Four lift-off doors close a welded steel cabinet, each held by a magnet at every corner. Design the piece that carries one magnet and also braces that corner of the frame.

The corner is formed by two 40 mm square tubes at right angles, with a weld in the root. Take the frame's outer face as datum. The door's skin is 1.5 thick and flush with it, and the door's folded rim reaches 15 inward, close to the tubes. The magnet is a pot 20 across and 15 high with an M5 stud 6 long. It must touch the back of the door's skin, with its axis 20 from both tubes. It pulls with 40 N. The door opening must stay clear for hands and tools beyond 75 mm from the corner.

2,400 a year.

A flat triangle across the corner does both jobs, so I laser-cut it from 6 mm S235 and weld it to both tubes.

The magnet sets the depth: 1.5 of skin plus 15 of magnet puts the plate's face 16.5 behind the datum, which clears the door's rim by 1.5. The M5 hole is tapped through at 20 and 20. Six millimetres of plate takes the whole stud, with 7.5 turns of thread, so no nut is needed behind.

The legs are 60 long. The sloping edge then passes 17.7 from the magnet's axis, so the 20 mm pot is fully backed. The inner corner is cut off by 5 to clear the weld in the root, and the tips are 5 wide instead of sharp, which gives the weld something to hold.

The outline is symmetrical, so one piece fits all corners.

The model, in CadQuery:

```python
"""Gusset. The origin is the corner where the tubes' inner faces meet, at the plate's mid-thickness, 19.5 behind the frame's outer face; z points into the cabinet, and the magnet sits on the -z face."""

import cadquery as cq

GUSSET = 60
GUSSET_T = 6
MAGNET_INSET = 20


def make_gusset():
    return (
        cq.Workplane("XY")
        .polyline([(5, 0), (GUSSET, 0), (GUSSET, 5), (5, GUSSET), (0, GUSSET), (0, 5)])
        .close()
        .moveTo(MAGNET_INSET, MAGNET_INSET)
        .circle(5 / 2)
        .extrude(GUSSET_T / 2, both=True)
    )


result = make_gusset()
```
